When our vacuum valve opens, its O-ring can stick to the seat and be pulled out of the poppet. We want a small part that holds it in, yet lets us change the ring.

Datum is the floor of a round recess in the poppet's underside, 45 mm across and 2.3 mm deep. The FKM ring lies against the recess's outer wall; it has a 39 mm bore and a 3 mm cord. The poppet is 316L and can be tapped at its centre.

When the valve shuts, the poppet's rim may touch the flat seat, so your part must not get there first. Inside the seat is a 36 mm opening, which is free below.

The part works in vacuum and meets traces of oxygen and fluorine plasma. With the chamber vented, gas pressure pushes the ring outward, away from you. 40 a year.

A disc with a flared rim turns the open recess into a half dovetail. The rim grows from 35.6 mm at the floor to 39.8 mm near the mouth. That leaves a gap of 2.6 mm for a 3 mm cord: the ring can't drop out, but it still stands proud to seal. With the disc off, the recess is open and the ring lifts out undamaged.

The rim ends 2.2 mm above the floor, 0.1 mm inside the poppet's face, so it never touches the seat. Further in, the disc is 5 mm thick to give the screw a firm seat. This nose is 33 mm wide and clears the 36 mm opening by 1.5 mm all round.

One central 4.1 mm hole takes an M4 screw, which is vented so that no air stays trapped beyond it in the poppet's blind thread. Every surface is thus round about one axis, and the disc is turned and parted from bar. It is 316L like the poppet, and cleaned for vacuum.

The hole is this close because only the screw centres the disc. An M4 thread may be just 3.84 mm across, so in the usual 4.5 mm hole the disc could sit 0.33 mm off centre. The gap for the ring would then grow to 2.93 mm on one side, where it barely holds the cord. In a 4.1 mm hole the disc strays by only 0.13 mm, and the gap stays under 2.75 mm. A 0.4 mm chamfer makes room for the fillet under the screw's head.

CAD program (OpenSCAD, mm):

```openscad
// Seal retainer. Its flared rim keeps the O-ring in the poppet when the valve lifts; z = 0 is the floor of the poppet's recess, and z runs down, out of it.

$fn = 96;

SCREW_HOLE = 4.1;  // close on the M4 screw, which alone centres the disc
HEAD_CHAMFER = 0.4;  // clears the fillet under the screw's head
SEAT_BORE = 36;
POPPET_SEAL = [39, 3];
POPPET_GROOVE = [35.6, 39.8, 45];  // half dovetail: the retainer's root and lip, the outer wall; its mouth is 87% of the cord
RETAINER_T = 5;

// A face seal is squeezed by 23%.
function groove_depth(ring) = round(0.77 * ring[1] * 10) / 10;

// A profile of [diameter, z], revolved about z.
module turned(profile) {
    rotate_extrude()
        polygon([for (p = profile) [p[0] / 2, p[1]]]);
}

root = POPPET_GROOVE[0];
lip = POPPET_GROOVE[1];
deep = groove_depth(POPPET_SEAL);

module retainer() {
    turned([
        [SCREW_HOLE, 0],
        [root, 0],
        [lip, deep - 0.3],
        [lip, deep - 0.1],
        [SEAT_BORE - 3, deep - 0.1],
        [SEAT_BORE - 9, RETAINER_T],
        [SCREW_HOLE + 2 * HEAD_CHAMFER, RETAINER_T],
        [SCREW_HOLE, RETAINER_T - HEAD_CHAMFER]
    ]);
}

retainer();
```
